This part carries a robot's electronics, about 1.9 kg, above its battery: a computer (150 × 110 mm), a router (84 × 100), two converters (70 × 70), a contactor (50 × 60), a distribution block (60 × 30) and a control board (110 × 80). From mid-wheelbase (x right, y forward) it rests on four rubber mounts with M4 threads at (±138, −246) and (±138, 152), while fixed 16 mm posts rise at (±138, −118), (±138, −2) and (±162, 64). Battery straps lie 11 mm below the mounts' tops, cables come up near (−48, −186) and (−4, −218), jolts reach 2 g, and 40 are built a year.

All units have to lie on one plane and come out together, so that the tray can be wired on the bench. A flat 3 mm 5052 sheet, 304 × 427 mm, does it. Laser cutting makes every hole in one pass, and no bend is needed.

Tray and load weigh about 2.9 kg. At 2 g that is 57 N, and over the 398 mm between mounts the sheet sags about 1 mm, against 11 mm down to the straps.

Four 21 mm holes let the inner posts through with 2.5 mm all round. The 304 mm width leaves 2 mm to the outer pair, room for the rubber to move. Two 36 × 22 mm slots with round corners take grommets for the cables. The units screw on from below through 4.5 mm holes, and 4.2 mm holes take pressed standoffs for the control board.

The part in FreeCAD (millimetres):

```python
"""Tray."""

import FreeCAD as App
import Part
from FreeCAD import Vector

POST_D = 16
BRIDGE_POSTS = (276, 116)
TRAY_W = 304
TRAY_Y = (-262, 165)
TRAY_T = 3
MOUNT_X = 138
MOUNT_Y = (-246, 152)
TRAY_SLOT, TRAY_SLOTS = (36, 22), [(-48, -186), (-4, -218)]  # cable ways over battery bay and rear driver
CONTROLLER_AT = (75, -200)
CONTROLLER_HOLES = (100, 70)
UNITS = {  # size, pitch of the four M4 holes underneath, places
    "Computer": ((150, 110, 36), (130, 90), [(-50, 92)]),
    "Router": ((84, 100, 26), (68, 84), [(85, 92)]),
    "Head converter": ((70, 70, 30), (56, 56), [(80, -80)]),
    "Computer converter": ((70, 70, 30), (56, 56), [(-80, -50)]),
    "Contactor": ((50, 60, 34), (36, 46), [(-100, -205)]),
    "Terminal block": ((60, 30, 20), (46, 16), [(-92, -130)]),
}
PLATE_R = 10
PAN_Y = -60
CLEAR = {2.5: 2.9, 3: 3.4, 4: 4.5, 5: 5.5, 6: 6.6, 8: 9}
CLINCH = {3: (4.2, 6.3, 1.5), 4: (5.4, 7.9, 2), 5: (6.4, 8.7, 2)}  # shank, body, height


def grid(dx, dy, centre=(0, 0)):
    return [(centre[0] + i * dx / 2, centre[1] + j * dy / 2) for i in (-1, 1) for j in (-1, 1)]


def unit_holes(*names):
    return [hole for name in names for spot in UNITS[name][2] for hole in grid(*UNITS[name][1], spot)]


BRIDGE_HOLES = grid(*BRIDGE_POSTS, (0, PAN_Y))
MOUNT_HOLES = [(x, y) for x in (-MOUNT_X, MOUNT_X) for y in MOUNT_Y]


def drills(places, d):
    return [Part.makeCylinder(d / 2, TRAY_T + 2, Vector(x, y, -1)) for x, y in places]


def oblong(w, h, radius, centre, z, height):
    box = Part.makeBox(w, h, height, Vector(centre[0] - w / 2, centre[1] - h / 2, z))
    uprights = [e for e in box.Edges if e.BoundBox.ZLength > height / 2]
    return box.makeFillet(radius, uprights)


TRAY_UNITS = ("Computer", "Router", "Head converter", "Computer converter", "Contactor", "Terminal block")


def make_tray():
    tray = oblong(TRAY_W, TRAY_Y[1] - TRAY_Y[0], PLATE_R, (0, sum(TRAY_Y) / 2), 0, TRAY_T)
    cutters = [oblong(*TRAY_SLOT, 8, spot, -1, TRAY_T + 2) for spot in TRAY_SLOTS]
    cutters += drills(BRIDGE_HOLES, POST_D + 5)
    cutters += drills([*MOUNT_HOLES, *unit_holes(*TRAY_UNITS)], CLEAR[4])
    cutters += drills(grid(*CONTROLLER_HOLES, CONTROLLER_AT), CLINCH[3][0])
    return tray.cut(cutters)


result = make_tray()
Part.show(result)
```
